- A rocking beam that shares one end of a loaded robot between two swivel casters; 200 a year.
- Datum: pivot axis, 95 above the floor; x along the beam.
- Pivot: a boss 43.9 across and 40 long goes through the beam.
- Casters swivel about x = ±185. Each hangs from a 19 mm plate that lies on the beam's top, 147 above the floor, and begins at x = ±55, 40 wide there.
- Keep clear of the turning wheels: radius 94 about each swivel axis at 62 above the floor, 79 at 104, 60 at 120.
- The swing ends at ±3° on flat steel pads, 48.8 above the floor, reaching from x = ±48 to ±67.
- Load: 4.9 kN at the pivot on a flat floor. One caster may see 8 kN on a sill.

Bending is greatest at the pivot, where the boss takes metal away, so the beam is kept deep there. I use one upright 19 mm plate of S355, plasma-cut, with a drilled 44 mm hole for the boss.

At the middle it is 89 deep. A caster at 8 kN gives 8,000 × 185 = 1.48 kN m. Even with the hole counted as empty, that is about 84 MPa.

Outward the underside climbs steeply and then slopes up to the tips at x = ±125, which keeps it outside the wheels' sweep. The caster plates on top carry the load from there. The top is straight, so both plates lie on one line.

The stops are part of the outline. Two toes with 15 mm lands are cut at 3° to the beam, so each meets its pad flat instead of on an edge. Between them the underside is relieved by 6 mm.

CAD program (build123d, mm):

```python
"""Caster beam. Its ends keep outside the casters' swivel, and their plates lie on top."""

import math
from collections import namedtuple
from build123d import *

MID_PLATE = 7.94
SLAB = 19.05
BASE_UNDER = 25
BASE_Z = BASE_UNDER + MID_PLATE
PAD_T = 15.875
PIVOT_Z = 95
SWING = 3
BOSS_HOLE = 44
TOE_REACH, TOE_L, TOE_RELIEF = 65, 15, 6  # toes land flat on the pad at the ends of the swing
Caster = namedtuple("Caster", "high d wide trail top holes screw race fork well")
BEAM_CASTER = Caster(high=150, d=125, wide=66, trail=25, top=(110, 90), holes=(90, 70), screw=10, race=88, fork=6, well=188)  # these meet a sill first
BEAM_FACED = 16
BEAM_TIP = 125


def mirrored(points):
    """An outline from its right half."""
    return [*points, *((-p[0], *p[1:]) for p in reversed(points))]


def outline(points, radius=0.0):
    """A sketch through corner points (x, y) or (x, y, radius)."""
    with BuildSketch() as sketch:
        with BuildLine():
            Polyline([p[:2] for p in points], close=True)
        make_face()
        for p in points:
            if r := p[2] if len(p) > 2 else radius:
                fillet(sketch.vertices().sort_by_distance((*p[:2], 0))[0], r)
    face = sketch.face()
    return face if face.normal_at().Z > 0 else -face


def pivoted(points):
    """A thick plate through corner points (along, height above the floor), with the hole for its boss at the origin; y is up, and z runs along the pivot."""
    with BuildPart() as plate:
        extrude(Pos(0, -PIVOT_Z) * outline(points), SLAB / 2, both=True)
        Hole(BOSS_HOLE / 2)
    return plate.part


def toe():
    """The keel's corners on one side, from the pivot outward: a relief, and the land that meets the pad."""
    drop, tilt = PIVOT_Z - BASE_Z - PAD_T, math.radians(SWING)
    heel, tip = ((u * math.cos(tilt) + drop * math.sin(tilt), PIVOT_Z + u * math.sin(tilt) - drop * math.cos(tilt)) for u in (TOE_REACH - TOE_L, TOE_REACH))
    return [(heel[0] - 2 * TOE_RELIEF, heel[1] + TOE_RELIEF, 10), heel, tip]


top = BEAM_CASTER.high + BEAM_FACED - SLAB

result = pivoted(mirrored([*toe(), (TOE_REACH + 24, 104, 30), (BEAM_TIP, 128, 8), (BEAM_TIP, top)]))
```
